A pool robot is charged through its underside, and the socket stays open to the water. Datum: outer face of the housing's floor, at the opening's centre; + points inward.

- Opening 9.6 × 15.6 mm. Inside it a round seat, 26 mm across, at z = 10, with a gland 23 mm wide and 1.5 mm deep for a 19 × 2 mm O-ring.
- Screw holes for 2.9 mm screws at ±15.5 mm along the opening's length.
- Plug nose: 12.5 × 6.5 mm, 9 mm long, with a groove 2.5 × 1.8 mm in the middle of one long side. It must go in one way only.
- Two contact pins, 2.5 mm thick and 7.5 mm apart, each with a 4 mm collar 1.2 mm high.
- No water may pass along the pins at 0.25 bar.
- 26 V, 1 A.
- 30,000 a year.

Two paths could leak here: round the socket and along the pins. I deal with them separately.

Round the socket, a flange 3.5 mm thick is screwed down on the seat. It closes the gland to 1.5 mm and squeezes the 2 mm O-ring by 25%. Along the pins, a press fit alone is not to be trusted. On the inner side the socket therefore has a cup 3.5 mm deep round both collars, to be filled with resin. The pins press into holes of 2.48 mm until their collars seat.

Toward the pool, a sleeve with 1.2 mm walls runs through the floor and ends flush. It makes a recess 10 mm deep and 13 × 7 mm at the mouth. A rib 2 mm wide stands out 1.6 mm from one long side, so the plug cannot go in reversed.

The piece is moulded in PC-ABS, parted under the flange so that the O-ring's face comes from one half of the tool.

The model, in build123d:

```python
"""Charging socket."""

import math
from build123d import *

FLOOR_Z = 14
SOCKET_W = 9.4
SOCKET_L = 15.4
SOCKET_STEP = 24
SOCKET_TOP = 27.5
POT_TOP = 31
SOCKET_WALL, SOCKET_KEY = 1.2, (1.6, 2)  # the rib lets the plug in one way only
SOCKET_FLANGE = 26
SOCKET_SCREWS = (-15.5, 15.5)
CONTACT_D, CONTACT_PITCH = 2.5, 7.5
TAPPING = {2.9: (5.5, 2.4, 2.3, 3.2, 6.5), 3.5: (6.6, 2.9, 2.8, 3.9, 7.5), 3.9: (7.4, 3.2, 3.1, 4.3, 8.5)}


def slope(degrees):
    return math.tan(math.radians(degrees))


def post(x, y, z0, z1, d, draft=0.6):
    """A round boss or core pin that is d across at z0 and widens toward z1 by its draft."""
    plane = Plane((x, y, z0), x_dir=(1, 0, 0), z_dir=(0, 0, z1 - z0))
    if not draft:
        return Solid.make_cylinder(d / 2, abs(z1 - z0), plane)
    return Solid.make_cone(d / 2, d / 2 + abs(z1 - z0) * slope(draft), abs(z1 - z0), plane)


def rib(a, b, z0, z1, t, draft=0.6):
    """A straight rib from a to b that is t thick at z0 and thickens toward z1."""
    run, grow = Vector(*b) - Vector(*a), abs(z1 - z0) * slope(draft)
    plane = Plane((*a, z0), x_dir=run, z_dir=(0, 0, z1 - z0))
    return Solid.make_wedge(run.length, abs(z1 - z0), t, -grow, -grow, run.length + grow, t + grow).moved(plane.location * Location((0, t / 2, 0), (90, 0, 0)))


def rounded(points, radius, grow=0.0):
    """The face of a convex outline that runs anticlockwise, grown all round, with round corners."""
    points, moved = [Vector(*p) for p in points], []
    for before, point, after in zip(points[-1:] + points, points, points[1:] + points[:1]):
        a, b = (Vector(w.Y, -w.X).normalized() for w in (point - before, after - point))
        moved.append(point + (a + b) * (grow / (1 + a.dot(b))))
    face = Face(Wire.make_polygon(moved))
    return face.fillet_2d(max(radius + grow, 0.5), face.vertices())


def drafted(points, radius, grow, z0, z1, draft):
    """Such an outline from z0 to z1, widening on the way by its draft."""
    wide, narrow = (z1, z0) if draft > 0 else (z0, z1)
    more = abs(z1 - z0) * slope(draft)
    face = rounded(points, max(radius, 0.5 - grow - min(more, 0)), grow + max(more, 0)).moved(Location((0, 0, wide)))
    return Solid.extrude_taper(face if narrow > wide else -face, (0, 0, narrow - wide), abs(draft))


def oblong(length, width, x=0.0, y=0.0):
    return [(x + sx * length / 2, y + sy * width / 2) for sx, sy in ((-1, -1), (1, -1), (1, 1), (-1, 1))]


outline, (key_in, key_w) = oblong(SOCKET_W, SOCKET_L), SOCKET_KEY
step, top, cup = (z - FLOOR_Z for z in (SOCKET_STEP, SOCKET_TOP, POT_TOP))
with BuildPart() as socket:
    with BuildSketch(Plane.XY.offset(step)):
        Circle(SOCKET_FLANGE / 2)
        SlotCenterToCenter(SOCKET_SCREWS[1] - SOCKET_SCREWS[0], 9, rotation=90)
    extrude(amount=top - step, taper=1)
    add([drafted(outline, 1, 0, 0, step, 0.6), drafted(outline, 1, 0.4, top, cup, -1)])
    add([drafted(outline, 2, -SOCKET_WALL, -1, step, -0.6), drafted(outline, 2, -SOCKET_WALL, top, cup + 1, 0.6)], mode=Mode.SUBTRACT)
    add(rib((0.5 - SOCKET_W / 2, 0), (SOCKET_WALL + key_in - SOCKET_W / 2, 0), 0, step, key_w))
    add([*[post(0, s * CONTACT_PITCH / 2, step, top, CONTACT_D - 0.02, 0) for s in (-1, 1)], *[post(0, y, step, top, TAPPING[2.9][3], 0.55) for y in SOCKET_SCREWS]], mode=Mode.SUBTRACT)

result = socket.part
```
